Where a servo's lead leaves its plastic case, something must close the opening and keep the wires from being bent over a hard edge.

- Lead: three round cores, each 1.3 mm, side by side, parallel to the case seam.
- Case wall: 1.2 mm thick. The opening is a notch 5.3 wide and 4.4 deep, open at the seam, which the other half of the case closes.
- A moving bracket sweeps past 15 mm outside the wall, and the lead must turn aside before it.
- The lead is flexed and tugged by hand; indoor use, dry.
- It is laid in by hand with the lead already through it, before the case is shut.
- 60,000 a year.

The piece has to be soft enough to squeeze and to bend with the lead, so it is injection moulded in TPE. The mould parts in the plane of the lead, and a flat side core forms the passage.

The neck is 5.6 × 4.8 for a notch of 5.3 × 4.4, so closing the case compresses it. The passage is 3.75 × 1.15 round a lead of 3.9 × 1.3, which grips the cores. Flanges 7.4 wide and 1.2 thick stand on both sides of the wall and lap it by about 1 mm at each side, so a tug cannot draw the grommet through.

Outside, a nose tapers from 6.6 × 4.2 to 6 × 3.6 and ends 7 mm from the wall, with a rounded tip. It spreads the bend and leaves 8 mm for the lead to turn before the bracket.

The model, in build123d:

```python
"""Grommet. x = 0 is the case's end face; the wall sits between the two flanges."""

from build123d import *

WALL = 1.2
GROMMET_H, GROMMET_NECK_W, GROMMET_FLANGE_W, GROMMET_FLANGE_T = 4.8, 5.6, 7.4, 1.2
NOSE_ROOT, NOSE_TIP, NOSE_REACH, NOSE_ROUND = (6.6, 4.2), (6, 3.6), 7, 0.9
LEAD_GRIP = 0.15
CORE_D = 1.3


def lead_passage(start_x, end_x):
    """Grips three cores side by side."""
    with BuildPart() as part:
        with BuildSketch(Plane.YZ.offset(start_x)):
            SlotOverall(3 * CORE_D - LEAD_GRIP, CORE_D - LEAD_GRIP)
        extrude(amount=end_x - start_x)
    return part.part


with BuildPart() as part:
    for x, size in ((GROMMET_FLANGE_T, NOSE_ROOT), (NOSE_REACH, NOSE_TIP)):
        with BuildSketch(Plane.YZ.offset(x)):
            RectangleRounded(*size, NOSE_ROUND + 0.2)
    loft()
    fillet(part.faces().sort_by(Axis.X)[-1].edges(), NOSE_ROUND)
    for x in (0, -WALL - GROMMET_FLANGE_T):
        with BuildSketch(Plane.YZ.offset(x)):
            RectangleRounded(GROMMET_FLANGE_W, GROMMET_H, 0.5)
        extrude(amount=GROMMET_FLANGE_T)
    with Locations((-WALL / 2, 0, 0)):
        Box(WALL, GROMMET_NECK_W, GROMMET_H)
    add(lead_passage(-WALL - GROMMET_FLANGE_T, NOSE_REACH), mode=Mode.SUBTRACT)

result = part.part
```
